Each end of a drum lug hides a loose steel nut for an M5 tension rod. Something has to keep the nut at its seat when the rod is out, and stop the rod from working loose by vibration.

- The pocket behind the nut is 15.2 mm wide at the drum shell and narrows to 10.7 mm at its roof, 19.7 mm up, with 2 mm corners there.
- Along the rod, the space between the nut's flange and two small ribs is 3.3 mm at the shell and narrows to 2.9 mm at the height of the rod.
- The rod's axis is 13.3 mm above the shell, in the middle of the pocket.
- It goes in by hand from the open shell side, before the lug is mounted.
- Rain, and constant vibration.
- 60,000 a year.

One piece of rubber can do both jobs, by squeezing into the pocket and gripping the rod. It is die-cut from 3 mm sheet, which enters the 3.3 mm space between flange and ribs freely and is lightly pinched further in. A steel-rule die makes this flat shape cheaply at 60,000 a year.

The outline follows the pocket but is 0.5 to 0.75 mm larger on each side: 16.6 mm wide at the foot and 11.6 mm at the top before its corners are rounded. The squeeze holds it, and the nut with it, while the lug is handled. The foot is drawn 0.3 mm short of the shell, but the free piece is 20 mm high, about the pocket's whole depth, and the squeeze from the sides lengthens it. So the foot will touch the shell; the lug's screws press the soft rubber in, and the lug still seats.

The hole is 4.5 mm, half a millimetre under the M5 thread. The rod pushes through and the rubber drags on it.

CAD program (FreeCAD, mm):

```python
"""Retainer."""

import FreeCAD as App
import Part
from FreeCAD import Vector

SHELL_R = 176.2
WRAP = 0.5
OUT_R = SHELL_R + WRAP
ROD_R = 190
LUG_ROWS = [(42, 11, 9, 10), (52, 15, 11, 15.5), (66, 17.5, 13, 19), (81, 19, 14.5, 21.5), (98, 20, 15, 22)]
LUG_ROUND = 4
LUG_WALL = 2
RETAINER_T, RETAINER_TIGHT, RETAINER_HOLE = 3, 0.3, 4.5  # the hole grips the rod's thread
ROD_UP = ROD_R - OUT_R

base, top, high = LUG_ROWS[-1][1:]
wall = LUG_WALL - RETAINER_TIGHT
foot = 0.3

outline = Part.makePolygon([
    Vector(wall - base / 2, foot, 0),
    Vector(base / 2 - wall, foot, 0),
    Vector(top / 2 - wall, high - wall, 0),
    Vector(wall - top / 2, high - wall, 0),
    Vector(wall - base / 2, foot, 0),
])
retainer = Part.Face(outline).extrude(Vector(0, 0, RETAINER_T))

top_corners = [
    e for e in retainer.Edges
    if e.BoundBox.ZLength > RETAINER_T / 2 and e.CenterOfMass.y > high / 2
]
retainer = retainer.makeFillet(LUG_ROUND - wall, top_corners)

hole = Part.makeCylinder(RETAINER_HOLE / 2, RETAINER_T + 2, Vector(0, ROD_UP, -1))
retainer = retainer.cut(hole)

result = retainer
Part.show(result)
```
